A 34.7 mm pin joins a robot's arm to its tool and must be kept from sliding out or turning at its far end. It passes through a 50 mm hole in a 15 mm steel cheek, and an M10 bolt, 80 mm long, crosses pin and boss 31 mm out from the cheek's inner face. The boss that does this also bears the pin, with up to 75 kN across it and shocks, in dust and rain. Nothing may stand inside the cheek, where the arm moves. Eighty a year are needed.

The boss is a turned S355 bush, welded into the cheek. Its spigot, 49.7 mm in diameter and 15 mm long, fills the plate's thickness and ends flush inside. A 66 mm collar outside gives a shoulder for placing and welding it.

The bore is 35 mm and 43 mm long in all, so the pin bears with 75 kN / (35 × 43) = 50 MPa. The collar's 28 mm also make room for the cross bolt: its hole is 16 mm from the shoulder and 12 mm from the outer end, and an M10 nut, 18.5 mm over its corners, fits between.

Head and nut need flat faces, so two flats are milled 60 mm apart. They leave 12.5 mm of wall each side of the bore, and enough of the 80 mm bolt for its lock nut. The 11 mm cross hole is drilled in a jig.

The model, in CadQuery:

```python
"""Lock boss."""

import cadquery as cq

LEAD = 0.8  # lead-in chamfer of bores, spigots and shaft ends
CLEAR = {5: 5.5, 6: 6.6, 8: 9, 10: 11, 12: 13.5, 16: 17.5}  # ISO 273 clearance holes
CUT_PLAY = 0.3
CHEEK_T = 15
CARRIER_PIN_D = 35
BOSS_D = 66
BOSS_SEAT = 50
LOCK_BOSS_T, LOCK_FLATS, LOCK_Z = 28, 60, 31  # the far bosses are longer: a cross bolt keeps each pin in, and from turning

seat = (
    cq.Workplane("XY")
    .circle((BOSS_SEAT - CUT_PLAY) / 2)
    .extrude(CHEEK_T)
    .faces("<Z")
    .edges()
    .chamfer(LEAD)
)

lock_collar = (
    cq.Workplane("XY", origin=(0, 0, CHEEK_T))
    .circle(BOSS_D / 2)
    .extrude(LOCK_BOSS_T)
    .edges("%CIRCLE")
    .chamfer(LEAD)
)

flats = cq.Workplane("XY").box(
    LOCK_FLATS, 2 * BOSS_D, CHEEK_T + LOCK_BOSS_T, centered=(True, True, False)
)

cross_bolt = (
    cq.Workplane("YZ")
    .center(0, LOCK_Z)
    .circle(CLEAR[10] / 2)
    .extrude(BOSS_D, both=True)
)

boss = (
    seat.union(lock_collar)
    .faces(">Z")
    .workplane(origin=(0, 0, 0))
    .hole(CARRIER_PIN_D)
    .faces("<Z or >Z")
    .edges(cq.selectors.RadiusNthSelector(0))
    .chamfer(LEAD)
    .intersect(flats)
    .cut(cross_bolt)
)

result = boss
```
